Needed: 20,000 a year of a ring that sits between a turning metal screw and a rubber grommet in a cable connector, so that the screw does not drag the rubber round.

- Datum: the screw's flat end face, positive toward the grommet. This face reaches from 11.0 to 13.6 mm diameter.
- The screw is hollow behind that face: 11.0 mm at the mouth, 10.9 mm at 1.5 mm depth, and open for 9 mm.
- The grommet's rear face lies at +1.5 mm when the screw is home. The grommet fills a bore of 13.9 mm, round a cable of 6.8 mm.
- The ring goes in through a thread with 13.8 mm clear.
- It must stay centred on the screw while loose.
- Load: a nitrile grommet shortened by 0.5 mm. Damp air, -10 to 70 °C.

Rubber grips metal, while polyamide slides on it more easily, so the ring is a plastic washer that the screw can turn against. It is injection moulded in glass-filled polyamide 6, a stiff grade that keeps the thin flange flat.

The flange is 1.5 mm thick, which the gap between screw and grommet fixes. At 13.6 mm across it passes the thread. Drafted to 13.5 mm at the grommet, it leaves 0.2 mm a side in the bore, too little for the rubber to squeeze far past it. The hole is 8.0 mm, drafted to 7.9 mm at the grommet, so the cable stays free.

A spigot 1.5 mm long reaches back into the hollow screw and centres the ring. It grows from 10.4 mm at its tip to 10.6 mm at the flange, so it finds its way in and keeps about 0.2 mm a side. The mould parts at the back of the flange.

The part in OpenSCAD (millimetres):

```openscad
// Thrust ring. It stands on its spigot's tip at z = 0, with z toward the grommet; the brief's datum, the screw's end face, is at z = 1.5.

$fn = 96;

GLAND_BORE = 8;
GLAND_HOLLOW = 11;
THRUST_D = 13.6;
THRUST_T = 1.5;
THRUST_SPIGOT = 1.5;

top = THRUST_SPIGOT + THRUST_T;

// Revolves an outline of [diameter, z] about z.
module turn(corners) {
    rotate_extrude()
        polygon([for (c = corners) [c[0] / 2, c[1]]]);
}

turn([
    [GLAND_BORE, 0],
    [GLAND_HOLLOW - 0.6, 0],
    [GLAND_HOLLOW - 0.4, THRUST_SPIGOT],
    [THRUST_D, THRUST_SPIGOT],
    [THRUST_D - 0.1, top],
    [GLAND_BORE - 0.1, top]
]);
```
